We need 600,000 corner pieces a year for a walking toy robot, four in its legs as front posts and two beside its neck. Taking the corner pin as datum, 4.8 mm snap pins sit 8 and 16 mm along one leg and 32 mm down the other, at right angles to it, and a 4.8 mm cross axle or another pin passes 24 mm down; most pins have a 5.8 mm collar sunk 0.8 mm into one face and a 5.2 mm lip that opens in the last 0.8 mm at the other, with 6.3 mm of shank between. Neighbours lie on both faces at 8 mm pitch, and walking pushes the lower end toward the corner with about 5 N.

The pins set two legs at a right angle: three holes one way and five the other, sharing the corner. One moulded ABS piece keeps that angle without a joint that could work loose.

Every hole is alike, 4.9 mm with a 6 mm recess 0.8 mm deep at both faces, so the piece can be turned over for the left or right side. The legs are 7.4 mm wide and 7.8 mm thick, which leaves 0.2 mm to the neighbours.

The weakest section is across a hole. If only the pin 16 mm from the corner held, 5 N x 16 mm would bend it with about 2 MPa, far below what ABS bears.

Between holes, pockets from both faces leave a 2 mm web, so the walls cool evenly. The mould parts at mid height, with 0.6 degrees of draft each way, and is gated on the long leg.

CAD program (CadQuery, mm):

```python
"""L beam."""

import math
import cadquery as cq

M = 8
BEAM_W, BEAM_T = 7.4, 7.8
BORE = 4.9
RECESS_D, RECESS_H = 6, 0.8
SHOULDER = BEAM_T / 2 - RECESS_H  # from the middle of a hole to the face that a pin's lip catches on
RING_D, POCKET_W, WEB = 7.1, 5.2, 2  # the cored pockets between two holes
DRAFT = 0.6


def lean(depth):
    return depth * math.tan(math.radians(DRAFT))


def bar(count, angle=0):
    """The upper half of a round-ended bar with count holes, drafted from its parting."""
    length = (count - 1) * M
    return (
        cq.Workplane("XY")
        .center(length / 2, 0)
        .slot2D(length + BEAM_W, BEAM_W)
        .extrude(BEAM_T / 2, taper=DRAFT)
        .rotate((0, 0, 0), (0, 0, 1), angle)
    )


def pin_hole():
    """A hole of one module along z with its recesses."""
    half = [
        (BORE / 2, 0),
        (BORE / 2 + lean(SHOULDER), SHOULDER),
        (RECESS_D / 2, SHOULDER),
        (RECESS_D / 2 + 0.02, M / 2),
        (0, M / 2),
    ]
    return (
        cq.Workplane("XZ")
        .polyline(half + [(r, -z) for r, z in half[:0:-1]])
        .close()
        .revolve(360, (0, 0, 0), (0, 1, 0))
    )


def pocket():
    """The cored pocket on the +z side between two neighbouring holes along x."""
    depth = M / 2 - WEB / 2
    mouth = cq.Workplane("XY", origin=(0, 0, M / 2))
    rings = mouth.pushPoints([(M / 2, 0), (-M / 2, 0)]).circle(RING_D / 2).extrude(-depth, taper=-DRAFT)
    return mouth.rect(M - 2, POCKET_W).extrude(-depth, taper=DRAFT).cut(rings)


L_ROWS = [(3, 0), (5, -90)]  # number of holes and direction, from the corner

upper = bar(*L_ROWS[0]).union(bar(*L_ROWS[1]))
part = upper.union(upper.mirror("XY"))

hole = pin_hole()
core = pocket()
for count, angle in L_ROWS:
    for k in range(count):
        if k or angle == 0:  # the rows share the corner hole
            part = part.cut(hole.translate((k * M, 0, 0)).rotate((0, 0, 0), (0, 0, 1), angle))
    for k in range(count - 1):
        placed = core.translate(((k + 0.5) * M, 0, 0)).rotate((0, 0, 0), (0, 0, 1), angle)
        part = part.cut(placed).cut(placed.mirror("XY"))

result = part
```
